Each leg of the robot hangs on a pin carried by a gear, and this note is about that gear. Three sit in a row on each side, 32 mm apart, with an 8-tooth nylon idler between neighbours. The idlers are module 1 with a 20° pressure angle, and their axes are 16.0 mm from the gear's. All three gears must turn at one speed.

From the gear's axis: the leg's pin sits at 5.66 mm, and on the opposite side in the next gear. It has a 4.7 mm shank, a collar 5.9 mm across reaching 0.65 mm into the gear, and lips that open in the last 0.9 mm of the layer. The gear sits on a cross axle 4.7 mm across, arms 1.84 mm, without slip. Rail and leg leave 8.2 mm for it.

If one leg is held, the gear sees 0.40 N·m: 33 N at a tooth, 71 N at the pin. Volume is 180,000 a year.

A 16 mm centre distance with an 8-tooth idler leaves 24 teeth. The gear is moulded in acetal, which runs dry against nylon. Teeth 3.7 mm wide carry the held leg: 33 × 2.05 × 6 / (3.7 × 1.55²) = 46 MPa at the root, under acetal's 65 or so.

Four 4.9 mm holes on an 8 mm square all lie 5.66 mm from the axis, so one part serves every phase. Their bosses are 6.2 mm long, which leaves 0.8 mm at each face for the pin's collar and lips. The hub is 7.8 mm long, so the cross hole (4.63 mm across, slots 1.78 mm) grips over almost the whole layer.

A 1.2 mm web and a 1.2 mm rim keep the walls even. Two small slots pierce the web. The hub end has a step 0.5 mm deep where the gate sits, so its mark can't rub on the rail. All the teeth lie in one mould half.

CAD program (FreeCAD, mm):

```python
"""Crank gear."""

import math
import FreeCAD as App
import Part
from FreeCAD import Vector

PITCH = 8.0
BEAM_T = 7.8
HOLE_D = 4.9
RING_D = 6.7
WEB_T = 1.2
CROSS_D, CROSS_GRIP = 4.63, 1.78
GATE_STUB = 0.5  # room for what a gate leaves on a face that runs or fits
MODULE, PRESSURE = 1.0, 20
GEAR_TEETH, GEAR_TIP_D, GEAR_ROOT_D, GEAR_THINNING = 24, 25.7, 21.6, 0.2
GEAR_FACE, GEAR_RIM_D, GEAR_BOSS_T = 3.7, 19.2, 6.2
GEAR_SLOT_W, GEAR_SLOT_FROM, GEAR_SLOT_TO = 1.3, 5.2, 8.4
GEAR_STEP_FROM = 1.8
SIDES = (1, -1)


def polar(radius, angle):
    return Vector(radius * math.cos(math.radians(angle)), radius * math.sin(math.radians(angle)), 0)


def cylinder(radius, height, x=0, y=0, z=0):
    """A cylinder along Z, centred on the point."""
    return Part.makeCylinder(radius, height, Vector(x, y, z - height / 2))


def cross_prism(across, arm, height):
    corner = Vector(-across, -arm / 2, -height / 2)
    bar = Part.makeBox(2 * across, arm, height, corner)
    upright = bar.rotated(Vector(0, 0, 0), Vector(0, 0, 1), 90)
    return bar.fuse(upright).common(cylinder(across / 2, height)).removeSplitter()


def slot_prism(start, end, width, height):
    """A slot along X with round ends, from start to end overall."""
    r = width / 2
    x1, x2, z = start + r, end - r, -height / 2
    a, b = Vector(x1, -r, z), Vector(x2, -r, z)
    c, d = Vector(x2, r, z), Vector(x1, r, z)
    wire = Part.Wire([
        Part.LineSegment(a, b).toShape(),
        Part.Arc(b, Vector(end, 0, z), c).toShape(),
        Part.LineSegment(c, d).toShape(),
        Part.Arc(d, Vector(start, 0, z), a).toShape(),
    ])
    return Part.Face(wire).extrude(Vector(0, 0, height))


def gear_sketch(module, teeth, tip_d, root_d, thinning):
    """Involute teeth, the first on +X; under the base circle the flanks run radially."""
    pitch_r = module * teeth / 2
    base_r = pitch_r * math.cos(math.radians(PRESSURE))

    def involute(radius):
        roll = math.acos(min(base_r / radius, 1))
        return math.tan(roll) - roll

    def half(radius):
        return math.degrees((math.pi * module / 2 - thinning) / (2 * pitch_r) + involute(pitch_r) - involute(radius))

    root_r, tip_r = root_d / 2, tip_d / 2
    foot_r = max(base_r, root_r)
    flank = (foot_r, (foot_r + tip_r) / 2, tip_r)
    step = 360 / teeth
    edges = []
    for i in range(teeth):
        mid = i * step
        rise = [polar(r, mid - half(r)) for r in flank]
        fall = [polar(r, mid + half(r)) for r in reversed(flank)]
        root_start = polar(root_r, mid - half(foot_r))
        root_end = polar(root_r, mid + half(foot_r))
        next_root = polar(root_r, mid + step - half(foot_r))
        edges += [
            Part.LineSegment(root_start, rise[0]).toShape(),
            Part.Arc(*rise).toShape(),
            Part.Arc(rise[-1], polar(tip_r, mid), fall[0]).toShape(),
            Part.Arc(*fall).toShape(),
            Part.LineSegment(fall[-1], root_end).toShape(),
            Part.Arc(root_end, polar(root_r, mid + step / 2), next_root).toShape(),
        ]
    return Part.Face(Part.Wire(edges))


grid = [(x * PITCH / 2, y * PITCH / 2) for x in SIDES for y in SIDES]

teeth = gear_sketch(MODULE, GEAR_TEETH, GEAR_TIP_D, GEAR_ROOT_D, GEAR_THINNING)
teeth.translate(Vector(0, 0, -GEAR_FACE / 2))
gear = teeth.extrude(Vector(0, 0, GEAR_FACE))
for way in SIDES:
    gear = gear.cut(cylinder(GEAR_RIM_D / 2, GEAR_FACE, z=way * (GEAR_FACE + WEB_T) / 2))

bosses = [cylinder(RING_D / 2 - 0.1, GEAR_BOSS_T, x, y) for x, y in grid]
hub = cylinder(BEAM_T / 2, BEAM_T)
for x, y in grid:
    hub = hub.cut(cylinder(RING_D / 2 - 0.1, 2 * BEAM_T, x, y))
gear = gear.multiFuse(bosses + [hub]).removeSplitter()

# a step in the hub sinks the gate
gear = gear.cut(Part.makeBox(BEAM_T / 2, BEAM_T, 2 * GATE_STUB,
                             Vector(GEAR_STEP_FROM, -BEAM_T / 2, BEAM_T / 2 - GATE_STUB)))

gear = gear.cut(cross_prism(CROSS_D, CROSS_GRIP, 2 * BEAM_T))
for x, y in grid:
    gear = gear.cut(cylinder(HOLE_D / 2, 2 * BEAM_T, x, y))
gear = gear.cut(slot_prism(GEAR_SLOT_FROM, GEAR_SLOT_TO, GEAR_SLOT_W, 2 * BEAM_T))
gear = gear.cut(slot_prism(-GEAR_SLOT_TO, -GEAR_SLOT_FROM, GEAR_SLOT_W, 2 * BEAM_T))

result = gear.removeSplitter()
Part.show(result)
```
